- Connects one end of a AAA cell to a soldered lead, in a plastic battery well. Two per instrument, so 100,000 a year.
- Datum: the well's floor, on the cell's centre line. The cell's axis is 5.15 mm above it.
- It is pushed down into a slot in the end wall, 9.2 mm wide and 0.56 mm thick at the floor, and must stay there without screws or glue.
- Below the slot, a hole 3 × 1.2 mm goes through the 1.5 mm floor. The lead, 1 mm over its insulation, is soldered on the far side.
- One of the two meets the cell's raised plus pole. The other carries a coil spring, 4 mm outside and 3.2 mm inside, soldered on.
- Cell force about 4 N along the axis; current under 0.3 A.
- Damp air.

At 100,000 a year a flat strip part belongs in a progressive stamping tool. It is 0.4 mm DC01 steel, cheap and easy to solder once nickel plated, and the nickel keeps damp off.

The plate is 8.8 mm wide, so it drops into the slot freely. A barb on each side widens it to 9.7 mm, 3 mm above the floor. The barbs slope on the way in and are steep on the way out, so they bite about 0.2 mm into the plastic and hold the plate down.

A hollow pip 0.8 mm high is pressed up on the cell's axis. Its foot is 3.2 mm across and fills the spring's bore, which centres the spring for soldering. On the other contact the same pip meets the plus pole, so one part serves both ends.

A tag 2.4 mm wide runs 3 mm down through the floor and leaves 1.5 mm beyond it for the lead.

The part in FreeCAD (millimetres):

```python
"""Terminal contact."""

import FreeCAD as App
import Part
from FreeCAD import Vector

CELL, CELL_Z = (10.3, 44.3), 7.1
STRIP, PIP, CONTACT_WIDTH, BARB = 0.4, 0.8, 9, 0.35
SPRING_D = 4
SPRING_WIRE = 0.4
PIP_TOP = SPRING_D - 2 * (SPRING_WIRE + PIP)  # the pip's foot fills the spring's end
WELL_FLOOR = CELL_Z - CELL[0] / 2


def both(half):
    return half + [(-x, y) for x, y in reversed(half)]


def contact_outline():
    """A contact in the flat, from the well's floor up, with a barb on each side that bites into its slot; a terminal has a solder tag."""
    half, high = CONTACT_WIDTH / 2, 2 * (CELL_Z - WELL_FLOOR)
    tag = [(1.2, -3), (1.2, 0)]
    return both(tag + [(half - 0.1, 0), (half - 0.1, 1.5), (half + BARB, 3), (half - 0.1, 3.3), (half - 0.1, high)])


def pip(z):
    return Part.makeCone(PIP_TOP / 2 + PIP, PIP_TOP / 2, PIP, Vector(0, CELL_Z - WELL_FLOOR, z))


def upright_edges(shape, *levels):
    """The edges along Z that stand at any of these y."""
    return [
        e
        for e in shape.Edges
        if abs(e.tangentAt(e.FirstParameter).z) > 0.99
        and any(abs(e.CenterOfMass.y - y) < 0.01 for y in levels)
    ]


points = [Vector(x, y, 0) for x, y in contact_outline()]
contact = Part.Face(Part.makePolygon(points + points[:1])).extrude(Vector(0, 0, STRIP))
# the ends of the tag and the strip
ends = min(p.y for p in points), max(p.y for p in points)
contact = contact.makeFillet(0.4, upright_edges(contact, *ends))
# the tag's root and the strip's lower corners
contact = contact.makeFillet(0.3, upright_edges(contact, 0))

result = contact.fuse(pip(STRIP)).cut(pip(0)).removeSplitter()
Part.show(result)
```
